Design a holder for a small wheel that guides a running, live wire along the arm of a spark-erosion machine, inside it or on its rear end. Sizes are from the wheel's middle: y along its axle, x toward the mounting face.

- The wheel is up to 46 mm across and 7 mm wide.
- On each side an insulated bearing cartridge, 24 mm across, fills y = 7 to 25 mm. It must slide for alignment and then lock.
- Wheel, spindle and 13 mm bearings are pressed together beforehand, 29 mm long, and go in as one set.
- Mounting face: flat, at x = 35 mm, 44 x 50 mm. Two M5 screws come through it at y = ±16 mm, level with the axle, and reach 8 to 10 mm into the holder.
- In one position the wire leaves toward the mounting face, 18 to 20 mm above the axle.
- The wire pulls with 10 N on each side. Mist and sludge get in.
- 180 a year.

With only 20 N on the axle, access and rust decide the shape. It is milled from stainless 304, as a block of 57 x 50 x 44 mm.

A 14 mm slot leaves two cheeks of 18 mm, which hold the cartridges over their whole length. The slot stops at x = 25 mm, so a 10 mm web joins the cheeks and still clears the largest wheel by about 1.5 mm. The web's top is notched down to 14 mm above the axle, and the wire passes over it with about 4 mm to spare.

The wheel set can't be threaded through the 24 mm bores, because the wheel is larger. So a gate, 15 mm wide and 32 long, opens the bores from below: the 13 mm bearings pass through it, and the cartridges then slide over them from both sides. An M4 set screw in each cheek locks its cartridge. Two M5 threads in the mounting face hold the fork.

The model, in build123d:

```python
"""Wheel fork."""

from typing import NamedTuple
from build123d import *

UP, DOWN = Vector(0, 0, 1), Vector(0, 0, -1)
LEFT = Vector(-1, 0, 0)
BACK = Vector(0, 1, 0)
CUT = Mode.SUBTRACT
ON_END = (Align.CENTER, Align.CENTER, Align.MIN)
THREAD = {3: (0.5, 3.4, 6.5), 4: (0.7, 4.5, 8), 5: (0.8, 5.5, 10), 6: (1, 6.6, 11), 8: (1.25, 9, 15), 10: (1.5, 11, 18), 12: (1.75, 13.5, 20), 16: (2, 17.5, 26)}


def span(half, middle=0):
    return middle - half, middle + half


def rounded_outline(corners):
    """A face with corners of (u, v) or (u, v, radius)."""
    with BuildSketch(mode=Mode.PRIVATE) as outline:
        Polygon(*[c[:2] for c in corners], align=None)
        for radius in sorted({c[2] for c in corners if len(c) > 2 and c[2]}):
            rounded = [Vector(c[:2]) for c in corners if c[2:] == (radius,)]
            fillet([v for v in outline.vertices() if any((Vector(v) - p).length < 1e-4 for p in rounded)], radius)
    return outline.sketch


def prism(axis, corners, limits, mode=Mode.ADD):
    """An outline extruded along x (y, z), y (x, z) or z (x, y)."""
    low, high = sorted(limits)
    plane = {"x": Plane.YZ.offset(low), "y": Plane.XZ.offset(-high), "z": Plane.XY.offset(low)}[axis]
    add(extrude(plane * rounded_outline(corners), amount=high - low, dir=plane.z_dir, mode=Mode.PRIVATE), mode=mode)


def block(xs, ys, zs, r=0, along="z", mode=Mode.ADD):
    """A block between limits, its edges along one axis rounded by r."""
    us, vs, ws = {"x": (ys, zs, xs), "y": (xs, zs, ys), "z": (xs, ys, zs)}[along]
    prism(along, [(us[0], vs[0], r), (us[1], vs[0], r), (us[1], vs[1], r), (us[0], vs[1], r)], ws, mode)


def pocket(xs, ys, zs, r=0, along="z"):
    block(xs, ys, zs, r, along, CUT)


def boss(places, way, d, length, mode=Mode.ADD):
    with Locations(*[Plane(p, z_dir=way).location for p in places]):
        Cylinder(d / 2, length, align=ON_END, mode=mode)


def drill(places, way, d, depth):
    boss(places, way, d, depth, CUT)


class Fixing(NamedTuple):
    """A set of like screws: where their heads bear, the way they point, and the length that they clamp."""
    standard: str
    d: int
    length: float
    grip: float
    spots: list

    def at(self, *places):
        return self._replace(spots=[((p * Pos(seat)).position, (p * Pos(way)).position - p.position) for p in places for seat, way in self.spots])

    def places(self, along=0, sense=1):
        return [Plane(seat + way * along, z_dir=way * sense).location for seat, way in self.spots]


def fixing(standard, d, length, grip, way, seats):
    return Fixing(standard, d, length, grip, [(Vector(seat), way) for seat in seats])


def cap_screws(*sizes):
    return fixing("ISO4762", *sizes)


def set_screws(d, length, way, seats):
    return fixing("ISO4026", d, length, 0, way, seats)


def stepped_hole(*steps):
    """What a drill and a counterbore or tap take away, in steps of (diameter, from z, to z)."""
    line = [(d / 2, 0, z) for d, *zs in steps if zs[0] != zs[1] for z in zs]
    return Solid.revolve(Face(Wire.make_polygon([(0, 0, line[0][2]), *line, (0, 0, line[-1][2])])), 360, Axis.Z)


def tap(*fixings, through=0):
    """Tapped holes: through a wall of that thickness, or blind, tapped 1.5 pitches past the tip and drilled 2 more."""
    holes = []
    for screws in fixings:
        pitch = THREAD[screws.d][0]
        depth = through or screws.length - screws.grip + 1.5 * pitch
        hole = stepped_hole((screws.d, 0, depth), (round(screws.d - pitch + 0.01, 1), depth, through or depth + 2 * pitch))
        holes += [place * hole for place in screws.places(screws.grip)]
    add(holes, mode=CUT)


HOLDER_HALF = 25
WHEEL_SLOT = 7
HOLDER_Z = (-22, 28)
SLOT_CORNER = 6
WHEEL_GATE = (7.5, 16, -9, 3.5)  # a wheel goes in and out through it complete with its bearings: half sizes, floor, corners
SLEEVE_D = 24
SLEEVE_FIT = 23.96
FORK_HALF, FORK_X, FORK_WEB, FORK_NOTCH = 22, (-22, 35), 10, 14  # in one position the wire leaves over the notched web
SLEEVE_SCREWS = set_screws(4, 10, UP, [(0, y, -10 - SLEEVE_FIT / 2) for y in span(20.5)])
FORK_SCREWS = cap_screws(5, 22, 12, LEFT, [(FORK_X[1] + 12, y, 0) for y in span(16)])


def cartridge_bores():
    drill([(0, -HOLDER_HALF, 0)], BACK, SLEEVE_D, 2 * HOLDER_HALF)
    pocket(span(WHEEL_GATE[0]), span(WHEEL_GATE[1]), (HOLDER_Z[0], WHEEL_GATE[2]), WHEEL_GATE[3])
    tap(SLEEVE_SCREWS.at(Pos(DOWN)), through=-HOLDER_Z[0])


with BuildPart() as fork:
    prism("y", [(FORK_X[0], -FORK_HALF, 1), (FORK_X[1], -FORK_HALF), (FORK_X[1], FORK_HALF), (FORK_X[0], FORK_HALF, 1)], span(HOLDER_HALF))
    pocket((FORK_X[0] - 10, FORK_X[1] - FORK_WEB), span(WHEEL_SLOT), span(FORK_HALF), SLOT_CORNER)
    pocket(FORK_X, span(WHEEL_SLOT), (FORK_NOTCH, FORK_HALF))
    cartridge_bores()
    tap(FORK_SCREWS)

result = fork.part
```
